The drive chain between a rail car's two axles stretches, and the front axle has to be pushed forward to tighten it. Design the fixed point that an adjusting screw works from, one beside each front bearing.

Datum is the axle centre with a new chain. The bearing's square housing is bolted through slots to the inner face of a 12 mm steel plate. Its foot is 15 mm thick, and its rear side stands 71.5 mm behind the axle. It must move up to 13 mm forward. Behind it, 170 mm are free up to the next rib. If the housing's bolts slip, the chain pulls it back with up to 4.7 kN on one side. The plate belongs to a welded frame. Dusty hall; 60 a year.

A short block welded to the plate, with a threaded hole, does the job. It is sawn from S355 flat bar, 20 x 15 x 30 mm, drilled and tapped M8.

The hole lies in the middle of the 20 mm side, so 10 mm from the plate. There the screw meets the 15 mm foot of the housing with its whole end. Along the screw the block is 15 mm long, nearly two diameters of thread.

The block is welded across its front and along top and bottom. Its rear edge stays bare: a weld there would climb 5.7 mm up the block, and the lock nut, 13 mm wide, comes within 3.5 mm of the plate.

The pull of 4.7 kN acts 10 mm from the plate and tries to tip the block to the rear. It gives 47 N m, or 3.1 kN on the 30 mm front weld, while the rear edge, 15 mm behind it, bears on the plate. With a 4 mm throat that is 26 MPa, and the direct push adds 20 MPa of shear over all 60 mm of weld. Six millimetres of steel stay on each side of the thread.

The block is welded on 8 mm behind the housing, 79.5 mm behind the axle centre. A weld with a 4 mm throat is 5.7 mm wide on the plate, so with a gap of only 4 mm the front one would stand 1.7 mm in the housing's way with a new chain; at 8 mm it stays 2.3 mm clear. The screw is an M8 x 50: gap, block, a 7 mm lock nut and 13 mm of travel take 43 mm, and up to 4 mm under its head may lack full thread. That makes 47 mm, 2 mm more than an M8 x 45 has.

The model, in FreeCAD:

```python
"""Take-up lug. Its screw, M8 x 50, pushes the front bearing unit along its slots, and so tightens the axle chain.

The origin is the front end of the hole, at the height of the axle centre and 79.5 behind it with a new chain; y points to the rear and z up."""

import FreeCAD as App
import Part
from FreeCAD import Vector

TAKE_UP_LUG = (20, 15, 30)
Y = Vector(0, 1, 0)

lug = Part.makeBox(*TAKE_UP_LUG, Vector(-TAKE_UP_LUG[0] / 2, 0, -TAKE_UP_LUG[2] / 2))
hole = Part.makeCylinder(8 / 2, TAKE_UP_LUG[1], Vector(0, 0, 0), Y)

result = lug.cut(hole)
Part.show(result)
```
